Users of a rented robot open this lid to change two backup cells, so it should come off with few screws and still keep out dust and splashes when it is back on. It closes a 68 × 30 mm window in a flat panel; round the window runs a foam seal, 78 × 40 mm outside, which pushes back with about 50 N when the lid touches the panel, and there are M3 threads 43 mm to each side of the window's centre. A connector flange begins 25.5 mm below that centre.

Two screws are the fewest that hold it evenly, so the lid has to be stiff between them. I cut it by laser from 4 mm 5052 sheet. With 50 N spread over the 86 mm between the screws it bows by about 0.02 mm, while a 1.5 mm sheet would bow by about 0.5 mm and ease the foam in the middle.

The outline is 98 × 46 mm with 6 mm corners. It covers the foam and rests on bare panel outside it, 3 mm wide along the long sides and 10 mm at the ends, so metal contact sets how far the foam is squeezed. The lower edge is 23 mm from the centre, 2.5 mm clear of the connector.

Both holes are 3.4 mm. There are no bends or threads; tumbling takes off the sharp edges before powder coating.

CAD program (CadQuery, mm):

```python
"""Battery lid."""

import cadquery as cq

LID = (98, 46)
LID_T = 4
LID_PITCH = 86
CLEARANCE = {3: 3.4, 4: 4.5, 5: 5.5, 6: 6.6, 8: 9}

result = (
    cq.Workplane("XY")
    .rect(*LID)
    .extrude(LID_T)
    .edges("|Z")
    .fillet(6)
    .faces(">Z")
    .workplane(origin=(0, 0, LID_T))
    .rarray(LID_PITCH, 1, 2, 1)
    .hole(CLEARANCE[3])
)
```
